Two washing heads with their arms and lift drive, about 20 N together, stand on one plate that shifts ±3 in y. Design the plate; 200 a year, in salt moisture. Positions (x,y) in mm at mid-stroke; heights from the guide blocks' tops.

Blocks, 20 wide, 39.9 long in y: centres (55,65), (200,65), M3 threads at ±7.5, ±8. Two towers stand at height 4.5: M4 from below x=77/89/165/177, 3 mm dowels x=71.5/94.5/159.5/182.5, all y=60.5. They must be square to the blocks. A nut block, 28 x 12, stands at height 3, centre (151,106), M4 from below at x=141.5/160.5; it pushes with 70 N. Four M4 motor posts screw in at (108/136,34.5/91.5). A fixed 6 mm pin at (178,40) must end the stroke both ways. A 6 mm magnet, 5 long, faces down at (85,77), its lower end at height -4.

Room: x 20 to 228, y 28 to 124.

The heads' squareness comes from this plate, so I mill the blocks' seats and the towers' dowel holes in one set-up, from ground 6061 plate 6 mm thick, then anodise it.

The seats are 1.5 mm deep, which brings the top face to the asked 4.5 mm above the blocks. The left seat is 20.05 mm wide and squares the plate. The right one is 21 mm, so the second block finds its own place and two rails can't fight each other.

The dowel holes are 2.97 mm, a press fit. The nut block stands in a groove 12.1 mm wide and 1.5 mm deep, which takes its push and leaves it free to shift in x.

A slot of 10 x 12 mm round the 6 mm pin gives exactly 3 mm each way, with 2 mm clear at the sides. The magnet is bonded 2.5 mm deep. The rear corners are cut off and the middle has a 40 x 38 mm window.

The model, in CadQuery:

```python
"""Slide plate. z = 0 is its underside, 1.5 below the guide blocks' tops."""

import cadquery as cq

CLEAR = {3: 3.4, 4: 4.5}  # ISO 273, medium
DRILL_POINT = 0.3  # length of a 118 degree point, in diameters
PRESS = -0.03
PIN_D = 3
LEAD_IN = 0.5
BLOCK_WIDE = 20
GUIDE_HIGH = 10
LONG_BLOCK_L = 39.9
BLOCK_ACROSS = 15
LONG_BLOCK_ALONG = 16
RAIL_SUNK, BLOCK_SUNK, GUIDE_PLAY, SEAT_LEAD_IN = 1, 1.5, 0.05, 0.3  # rails and blocks lie between milled shoulders, so that no axis is set by the play of its screws
BLOCK_GROOVE = BLOCK_WIDE + GUIDE_PLAY
MAGNET_D = 6
MOTOR_SLOTS = (28, 57)
MOTOR_PLATE_SPOTS = [(a * MOTOR_SLOTS[0] / 2, b * MOTOR_SLOTS[1] / 2) for a in (-1, 1) for b in (-1, 1)]
SUCTION_X = 90
SUCTION_SIDES = (-54, 40)
DISPENSE_X = 171
DISPENSE_SIDES = (-40, 40)
HEAD_BACK = 47
ARM_X = (SUCTION_X + sum(SUCTION_SIDES) / 2, DISPENSE_X + sum(DISPENSE_SIDES) / 2)
LONG_BLOCK_SPOTS = [(a * BLOCK_ACROSS / 2, b * LONG_BLOCK_ALONG / 2) for a in (-1, 1) for b in (-1, 1)]
INDEX = (-3, 3)
STOP_PIN = (178, 40)
STOP_PIN_D = 6
STOP_SLOT_WIDE = 10
INDEX_RAIL_X = (55, 200)
INDEX_RAIL_Y = 65
INDEX_BLOCK_SEATS, GROOVE_RUN_OUT = (BLOCK_GROOVE, BLOCK_WIDE + 1), 4  # the left block squares the slide; the right one finds its place in a wider seat
SLIDE_T = 6
SEAT_DEEP = 1.5
SEAT_PLAY = 0.1
SEAT_ROOM = 5
SLIDE_OUTLINE = [(42, 29), (213, 29), (213, 91), (175, 116), (100, 116), (42, 91)]
SLIDE_WINDOW, SPOT_FACE = (106, 146, 44, 82), (6, 1)
LIFT_RAIL_Y = HEAD_BACK - BLOCK_SUNK + GUIDE_HIGH
TOWER_Y = LIFT_RAIL_Y - RAIL_SUNK
TOWER_T = 12
TOWER_FOOT_X = (-6, 6)
TOWER_DOWEL_X = (-11.5, 11.5)
LIFT_SCREW = (122, 63)
INDEX_SCREW_X = 151
NUT_BLOCK_Y = 100
NUT_BLOCK_WIDE = 28
NUT_BLOCK_FOOT_X = (-9.5, 9.5)
INDEX_MAGNET = (85, 77)
INDEX_MAGNET_SUNK = 2.5


def block(x, y, wide, high, r, z, depth):
    """A block with rounded corners, centred on (x, y) and standing on z."""
    return (
        cq.Workplane("XY")
        .box(wide, high, depth, centered=(True, True, False))
        .edges("|Z")
        .fillet(r)
        .translate((x, y, z))
    )


def rim(x, y, wide, high, z):
    """Selects the edges around a pocket's mouth at the level z."""
    return cq.selectors.BoxSelector(
        (x - wide / 2 - 0.1, y - high / 2 - 0.1, z - 0.1),
        (x + wide / 2 + 0.1, y + high / 2 + 0.1, z + 0.1),
        boundingbox=True,
    )


SLIDE_BLOCK_SCREWS = [(x + u, INDEX_RAIL_Y + v) for x in INDEX_RAIL_X for u, v in LONG_BLOCK_SPOTS]
SLIDE_BLOCK_SEATS = [(x, INDEX_RAIL_Y, wide, LONG_BLOCK_L + 2 * GROOVE_RUN_OUT) for x, wide in zip(INDEX_RAIL_X, INDEX_BLOCK_SEATS)]
TOWER_SCREWS, TOWER_DOWELS = ([(x + u, TOWER_Y + TOWER_T / 2) for x in ARM_X for u in places] for places in (TOWER_FOOT_X, TOWER_DOWEL_X))
SLIDE_FOOT_SCREWS = TOWER_SCREWS + [(INDEX_SCREW_X + u, NUT_BLOCK_Y + TOWER_T / 2) for u in NUT_BLOCK_FOOT_X]
NUT_BLOCK_SEAT = (INDEX_SCREW_X, NUT_BLOCK_Y + TOWER_T / 2, NUT_BLOCK_WIDE + 2 * SEAT_ROOM, TOWER_T + SEAT_PLAY)
LIFT_POSTS = [(LIFT_SCREW[0] + x, LIFT_SCREW[1] + y) for x, y in MOTOR_PLATE_SPOTS]
MAGNET_SEAT = MAGNET_D + 0.1
STOP_SLOT = (*STOP_PIN, STOP_SLOT_WIDE, STOP_PIN_D + INDEX[1] - INDEX[0])

plate = cq.Workplane("XY").polyline(SLIDE_OUTLINE).close().extrude(SLIDE_T).edges("|Z").fillet(5)

x0, x1, y0, y1 = SLIDE_WINDOW
plate = plate.cut(block((x0 + x1) / 2, (y0 + y1) / 2, x1 - x0, y1 - y0, 6, 0, SLIDE_T))
plate = plate.cut(block(*STOP_SLOT, 3.5, 0, SLIDE_T))

plate = plate.cut(block(*NUT_BLOCK_SEAT, 3.5, SLIDE_T - SEAT_DEEP, SEAT_DEEP))
plate = plate.edges(rim(*NUT_BLOCK_SEAT, SLIDE_T)).chamfer(SEAT_LEAD_IN)
for recess in SLIDE_BLOCK_SEATS:
    plate = plate.cut(block(*recess, 3.5, 0, BLOCK_SUNK))
    plate = plate.edges(rim(*recess, 0)).chamfer(SEAT_LEAD_IN)

# reamed holes with a lead-in, for the dowels
plate = (
    plate.faces(">Z")
    .workplane(origin=(0, 0, 0))
    .pushPoints(TOWER_DOWELS)
    .cskHole(PIN_D + PRESS, PIN_D + PRESS + 2 * LEAD_IN, 90)
)
plate = (
    plate.faces(">Z")
    .workplane(origin=(0, 0, 0))
    .pushPoints(SLIDE_BLOCK_SCREWS)
    .cboreHole(CLEAR[3], *SPOT_FACE)
)
plate = plate.faces(">Z").workplane(origin=(0, 0, 0)).pushPoints(SLIDE_FOOT_SCREWS).hole(CLEAR[4])
plate = plate.faces(">Z").workplane(origin=(0, 0, 0)).pushPoints(LIFT_POSTS).hole(4)

# a blind hole with the drill's point, from the underside
magnet_hole = (
    cq.Workplane("XZ")
    .polyline([
        (0, 0),
        (MAGNET_SEAT / 2, 0),
        (MAGNET_SEAT / 2, INDEX_MAGNET_SUNK),
        (0, INDEX_MAGNET_SUNK + DRILL_POINT * MAGNET_SEAT),
    ])
    .close()
    .revolve(360, (0, 0, 0), (0, 1, 0))
    .translate((*INDEX_MAGNET, 0))
)
plate = plate.cut(magnet_hole)

result = plate
```
